- Reaches from a slowly turning drive beyond the patient's hand back alongside the forearm, and carries the arm's support on a carriage.
- Datum: the drive's axis and the floor of the slot in its 24 mm hub.
- The slot runs across the hub, 12.2 mm wide and 7.4 mm deep. An M6 screw on the axis clamps down through a 17 mm cap.
- The carriage's channel is 12.4 wide and 8.4 mm deep, parallel to the axis; its inner face is 58.8 mm out. The carriage is 98 mm long and slides freely, starting between 131 and 171 mm from the slot's floor.
- A 3 mm stop pin for it stands outwards, 217 mm from the floor.
- Load: up to 320 N across the rod at 195 mm, from any side.
- Near skin, wiped often. One per machine, 300 machines a year.

Slot and channel together ask for one flat section, 12 x 8 mm, so a single bar bent once through 90° does the job without a joint.

The load settles the material. 320 N on a 191 mm lever is 61 N·m, or about 480 MPa in the 8 mm direction. At the 6.2 mm screw hole, where hub and cap share the moment, it is nearer 590 MPa, and a sideways load twists the short leg about as hard. Soft bar would stay bent. I use 420 stainless, bent while annealed at R12 inside, then hardened and tempered. The holes are drilled before hardening, and polishing gives the carriage a smooth track.

The short leg fills the slot and stands 0.6 mm proud, so the cap always bears on the rod. It runs 18 mm past the axis, beyond the hub's edge, and gives the clamp its full lever.

The long leg's inner face is 59 mm out and it ends 247 mm from the slot's floor, 30 mm past the stop pin. At its far stop the carriage still has 76 mm of rod inside it.

All outer edges, those of both ends included, are rounded to 0.5 mm before the rod is hardened. Left sharp, they would be a fault beside skin and under a wiping hand: the tail stands 6 mm out of the hub, and at the near stop 18 mm of the far end stands out of the carriage.

The part in FreeCAD (millimetres):

```python
"""Support rod. z runs along the drive's axis, and the slot's floor lies at z = 35."""

import math
import FreeCAD as App
import Part
from FreeCAD import Vector

PIN_D = 3
ROD_W, ROD_T, ROD_R, ROD_Z, ROD_X, ROD_TAIL, ROD_END = 12, 8, 12, 35, 59, 18, 282
SLIDER_PIN_Z = 252
ROD_EDGE = 0.5  # radius on all outer edges, rounded before hardening
X = Vector(1, 0, 0)
Z = Vector(0, 0, 1)


def at(x, z):
    """A point of the rod's profile, on its side at -y."""
    return Vector(x, -ROD_W / 2, z)


# centre of the bend
bend_x = ROD_X - ROD_R
bend_z = ROD_Z + ROD_T + ROD_R


def bend_point(radius, angle):
    a = math.radians(angle)
    return at(bend_x + radius * math.cos(a), bend_z + radius * math.sin(a))


outer = [bend_point(ROD_R + ROD_T, a) for a in (-90, -45, 0)]
inner = [bend_point(ROD_R, a) for a in (0, -45, -90)]
tail_bottom, tail_top = at(-ROD_TAIL, ROD_Z), at(-ROD_TAIL, ROD_Z + ROD_T)
end_outer, end_inner = at(ROD_X + ROD_T, ROD_END), at(ROD_X, ROD_END)

profile = Part.Wire([
    Part.LineSegment(tail_bottom, outer[0]).toShape(),
    Part.Arc(*outer).toShape(),
    Part.LineSegment(outer[2], end_outer).toShape(),
    Part.LineSegment(end_outer, end_inner).toShape(),
    Part.LineSegment(end_inner, inner[0]).toShape(),
    Part.Arc(*inner).toShape(),
    Part.LineSegment(inner[2], tail_top).toShape(),
    Part.LineSegment(tail_top, tail_bottom).toShape(),
])
rod = Part.Face(profile).extrude(Vector(0, ROD_W, 0))

# crosswise edges lie at both ends, and where the bend runs smoothly into the legs
rounded = [
    e for e in rod.Edges
    if abs(e.CenterOfMass.y) > ROD_W / 2 - 0.01
    or e.CenterOfMass.x < -ROD_TAIL + 0.01
    or e.CenterOfMass.z > ROD_END - 0.01
]
rod = rod.makeFillet(ROD_EDGE, rounded)

rod = rod.cut(Part.makeCylinder(6.2 / 2, ROD_T, Vector(0, 0, ROD_Z), Z))
rod = rod.cut(Part.makeCylinder(PIN_D / 2, ROD_T, Vector(ROD_X, 0, SLIDER_PIN_Z), X))

result = rod
Part.show(result)
```
